In an oil-free scroll vacuum pump, a strip in the tip of the fixed spiral wall stops gas leaking over it to the next pocket.
- Groove: 1.6 mm wide, 2.45 mm deep. Its centreline is 17 tangent quarter circles, radii 5 to 45 mm in 2.5 mm steps, their centres going round a 2.5 mm square about the shaft axis. Seen facing the wall's tip, it runs outward clockwise.
- Behind the strip lies silicone foam, 1.5 mm thick when free and 1.1 mm when fitted, which pushes it out.
- It rubs on a hard anodised aluminium floor, 0.125 mm from the wall's tip, that orbits at 2 mm radius and 3,200 rpm.
- Up to 1.5 bar across it; vacuum, warm gas, no lubricant.
- Renewed about once a year.
- 5,000 a year.

The strip rubs dry at 0.002 × 335 = 0.67 m/s, so it is PTFE, filled against wear. Its back is etched, because glue does not otherwise hold on PTFE and the foam has to be bonded to it.

It is cut from flat sheet in its final spiral. A straight strip bent into the groove would be strained 0.725 / 5 = 14.5% at the innermost turn and would press on the groove's side. A laser follows the long, narrow outline without a tool.

At 1.45 mm wide it has 0.15 mm of play in the groove, so the foam can move it outward as it wears. It is 1.5 mm thick, and only 0.125 mm stands out of the groove; the walls hold the rest against the gas.

The strip is about 665 mm long and PTFE expands several times as much as aluminium. It therefore stops 3 mm short of the groove's outer end.

The model, in build123d:

```python
"""Fixed tip seal. Z is the shaft axis; the strip rubs at Z = 0, and its etched back is at Z = 1.5."""

import math
from build123d import *

def polar(radius, angle):
    return radius * math.cos(math.radians(angle)), radius * math.sin(math.radians(angle))


SPIRAL_PITCH = 10
FIRST_R = 5
QUARTERS = 15
FIXED_TURN = 0
FIXED_GROOVE = (0, QUARTERS + 2)
SEAL_W, SEAL_PLAY, SEAL_T, SEAL_SHORT = 1.6, 0.15, 1.5, 3


def spiral_arcs(span, turn):
    """The involute of a square, as tangent quarter circles: centre, radius, start angle, sweep."""
    step, (first, last) = SPIRAL_PITCH / 4, span
    return [(polar(step / math.sqrt(2), turn + 135 + 90 * k), FIRST_R + step * k, turn + 90 * k, 90 * min(1, last - k))
            for k in range(first, math.ceil(last))]


def spiral_band(span, turn, width):
    """A band of even width with round ends along the spiral."""
    with BuildSketch() as band:
        with BuildLine():
            outer, inner = [], []
            for centre, radius, start, sweep_by in spiral_arcs(span, turn):
                outer.append(CenterArc(centre, radius + width / 2, start, sweep_by))
                inner.append(CenterArc(centre, radius - width / 2, start, sweep_by))
            TangentArc(outer[0] @ 0, inner[0] @ 0, tangent=-(outer[0] % 0))
            TangentArc(outer[-1] @ 1, inner[-1] @ 1, tangent=outer[-1] % 1)
        make_face()
    return band.sketch


groove = FIXED_GROOVE
turn = FIXED_TURN
width = SEAL_W - SEAL_PLAY
thickness = SEAL_T

last_quarter = spiral_arcs(groove, turn)[-1][1] * math.pi / 2
with BuildPart() as strip:
    extrude(spiral_band((groove[0], groove[1] - SEAL_SHORT / last_quarter), turn, width), thickness, dir=(0, 0, 1))

result = strip.part
```
